Three joints of each robot arm use this housing, so 90 are needed a year. It holds motor and reducer on one axis, z, measured from the output's coupling plane. The reducer is 110 mm across; with a 1.5 mm plate on it, it is held at z = 44.5 by twelve M4 screws on a 102 mm circle. A rotating rubber ring seals the output in the same bore, at z = 4 to 7. A rubber band, 118 mm across, turns with the output at z = 0 to 2, so the housing starts at z = 2.5. The stator, 85 mm across, fills z = 51 to 68 and gives off heat. A bearing flange, 104 mm across with an 82.6 mm pilot, sits at z = 76 on three M3 screws on 96 mm. Above it lies a 106 mm circuit board under a cover. At the side, 71 mm out and centred at z = 65, the next link enters with a spigot 103.9 mm across and 11 mm long, with eight radial M4 threads. A slit plastic slide ring, 117 mm across, 1.5 mm thick and 12 mm wide, lies flush round the port and covers the screws. The worst torque is 202 N m.

Reducer, stator and bearing flange must share one axis, so their seats are bored in one solid piece. With no casting pattern for 90 a year, it is milled from 6061 billet, which also leads the motor's heat away. Bores and port come first, while the block is square; then each half of the outside.

A barrel 118 mm across leaves 4 mm of wall round the 110 mm bore. The bores step inward, to 85 mm for the stator and 82.6 mm for the pilot, so the stator rests on a 1.2 mm shoulder. The rubber seal runs greased in its bore, and only the outside is painted.

The port crosses the barrel with a 6 mm blend. A window inside it lets wires through from the board. The top is cut on a slanting curve, low opposite the port, which opens the board to the fitter. Each reducer screw carries 202 / 0.051 / 12 = 330 N.

The part in FreeCAD (millimetres):

```python
"""Large housing."""

import math
import FreeCAD as App
import Part
from FreeCAD import Vector

d, wall, cross, port = 118, 4, 65, 71
seam, lid_top = (75, 92, 125), 135
socket_d, spigot, spigot_l, screw = 117, 104, 11, 4
gear_d, gear_z, gear_pcd, gear_screws, gear_l = 110, (9, 20, 43), 102, 12, 35  # size 25 strain wave unit
stator, stack, rim, floor = (85, 63), (51, 17), 2.2, 76  # 85 x 17 motor
post_r, post_turn = 48, 0
BAND_GAP = 2.5
SLIDE_T = 1.5
COUPLING_TURNS = (30, *(22.5 + 45 * k for k in range(1, 8)))  # the first screw is out of step: a module fits one way only
BLEND, WINDOW_R = 6, 8.5  # between barrel and port; corners of the window inside the port
SEAL_PLATE_T = 1.5
LEAD = 0.5
gear_seat = gear_z[2] + SEAL_PLATE_T
stack_top = sum(stack)
neck = stator[0] - 2 * rim + 2  # bore round the end windings, pilot of the rear flange
slide_w = spigot_l + 1
gear_thread = gear_l - gear_seat + gear_z[1] + 1.5
recess_d = socket_d - 2 * SLIDE_T
PITCH = {3: 0.5, 4: 0.7}
CLEAR = {3: 3.4, 4: 4.5}
X, Y, Z = Vector(1, 0, 0), Vector(0, 1, 0), Vector(0, 0, 1)
FLIP = App.Placement(Vector(), App.Rotation(X, 180))


def polar(radius, angle, z=0):
    return Vector(radius * math.cos(math.radians(angle)), radius * math.sin(math.radians(angle)), z)


def ring_of(diameter, count, z=0, start=0):
    return [App.Placement(polar(diameter / 2, start + 360 * k / count, z), App.Rotation()) for k in range(count)]


def half_section(points):
    """Half of a turned section through (radius, z); a third number chamfers that corner."""
    corners, outline = [Vector(p[0], 0, p[1]) for p in points], []
    for k, p in enumerate(points):
        here, neighbours = corners[k], (corners[k - 1], corners[(k + 1) % len(points)])
        outline += [here + (n - here).normalize() * p[2] for n in neighbours] if len(p) > 2 else [here]
    return Part.Face(Part.makePolygon(outline + [outline[0]]))


def turned(points):
    """The half section revolved about the z axis."""
    return half_section(points).revolve(Vector(), Z, 360)


def placed(tool, places):
    return [tool.transformed(place.toMatrix()) for place in places]


def blind_threads(places, d, depth):
    """Tapped holes, drilled three pitches deeper than their thread."""
    core, floor = (d - PITCH[d]) / 2, depth + 3 * PITCH[d]
    tool = turned([(0, 0), (d / 2, 0), (d / 2, -depth), (core, -depth), (core, -floor), (0, -floor - 0.6 * core)])
    return placed(tool, places)


def port_frame():
    """The coupling plane of a housing's port; the neighbour stands on its +z side."""
    return App.Placement(Vector(port, 0, cross), App.Rotation(Z, -Y, X, "ZXY"))


def radial_screws(diameter):
    """The coupling screws, on a circle round the spigot and pointing at its axis."""
    screw_place = App.Placement(Vector(diameter / 2, 0, -slide_w / 2), App.Rotation(Y, 90))
    return [App.Placement(Vector(), App.Rotation(Z, turn)) * screw_place for turn in COUPLING_TURNS]


def above_seam():
    """All that lies on the lid's side of the curved seam."""
    r = d / 2 + 1
    low, middle, high = Vector(-r, -d, seam[0]), Vector(0, -d, seam[1]), Vector(r, -d, seam[2])
    arc = Part.Arc(low, middle, high).toShape()
    sides = Part.makePolygon([high, Vector(r, -d, 2 * lid_top), Vector(-r, -d, 2 * lid_top), low])
    return Part.Face(Part.Wire([arc] + sides.Edges)).extrude(Vector(0, 2 * d, 0))


def socket_cuts():
    """The bore for a spigot, the recess for the slide ring and the countersunk screw holes."""
    bore = turned([(0, 1), (spigot / 2 + LEAD, 1), (spigot / 2 + LEAD, 0), (spigot / 2, -LEAD),
                   (spigot / 2, -spigot_l - 0.5), (0, -spigot_l - 0.5)])
    ring = turned([(recess_d / 2, 1), (socket_d / 2 + BLEND + 1, 1), (socket_d / 2 + BLEND + 1, -slide_w), (recess_d / 2, -slide_w)])
    head, hole = 1.12 * screw, CLEAR[screw] / 2
    sink = turned([(0, 1), (head + 1, 1), (hole, hole - head), (hole, -8), (0, -8)])
    at = port_frame()
    return (placed(bore, [at]) + placed(ring, [at]),
            placed(sink, [at * place for place in radial_screws(recess_d - 0.6)]))


def housing_skin():
    """The main barrel and the port that crosses it, both longer than the housing."""
    barrel = Part.makeCylinder(d / 2, lid_top + 40)
    barrel.Placement = App.Placement(Vector(0, 0, -20), App.Rotation(Z, 180))
    branch = Part.makeCylinder(socket_d / 2, port + 20)
    branch.Placement = App.Placement(Vector(0, 0, cross), App.Rotation(Y, 90))
    skin = barrel.fuse(branch).removeSplitter()
    return skin.makeFillet(BLEND, [e for e in skin.Edges if isinstance(e.Curve, Part.BSplineCurve)])


def port_window():
    """The wires' way from under the lid into the port, as seen from the port."""
    r, low = spigot / 2 - 2, floor + 1.5 - cross
    # the rounded corner between the flat and the circle
    centre = Vector(0, math.sqrt((r - WINDOW_R) ** 2 - (low + WINDOW_R) ** 2), low + WINDOW_R)
    on_flat = centre - Z * WINDOW_R
    on_circle = centre * (r / (r - WINDOW_R))
    middle = centre + (on_flat + on_circle - centre * 2).normalize() * WINDOW_R
    on_flat_2, middle_2, on_circle_2 = [Vector(0, -p.y, p.z) for p in (on_flat, middle, on_circle)]
    window = Part.Face(Part.Wire([
        Part.Arc(on_flat, middle, on_circle).toShape(),
        Part.Arc(on_circle, Vector(0, 0, r), on_circle_2).toShape(),
        Part.Arc(on_circle_2, middle_2, on_flat_2).toShape(),
        Part.LineSegment(on_flat_2, on_flat).toShape(),
    ]))
    return window.translated(Vector(port, 0, cross))


def window_depth():
    return math.ceil(port - math.sqrt((d / 2 - wall) ** 2 - (spigot / 2 - 2) ** 2))


housing = housing_skin()
housing = housing.common(Part.makeBox(d + port, 2 * d, lid_top - BAND_GAP, Vector(-d, -d, BAND_GAP)))
socket, sinks = socket_cuts()
housing = housing.cut(socket)
housing = housing.cut(sinks)
housing = housing.cut(above_seam())
housing = housing.cut(Part.makeCylinder(d / 2 - wall, lid_top - floor - 1.5, Vector(0, 0, floor + 1.5)))
housing = housing.cut(port_window().extrude(Vector(-window_depth(), 0, 0)))
# seats of the gear unit, the stator and the rear flange
gear, stator_r, seat = gear_d / 2, stator[0] / 2, post_r + 4.5
housing = housing.cut(turned([
    (0, 0), (gear + LEAD, 0), (gear + LEAD, BAND_GAP), (gear, BAND_GAP + LEAD), (gear, gear_seat), (stator_r, gear_seat, LEAD),
    (stator_r, stack_top), (neck / 2, stack_top), (neck / 2, floor), (seat, floor), (seat, floor + 3), (0, floor + 3)]))
gear_places = [place * FLIP for place in ring_of(gear_pcd, gear_screws, gear_seat, 180 / gear_screws)]
housing = housing.cut(blind_threads(gear_places, screw, gear_thread))
housing = housing.cut(blind_threads(ring_of(2 * post_r, 3, floor, post_turn), 3, 6.5))

result = housing.removeSplitter()
Part.show(result)
```
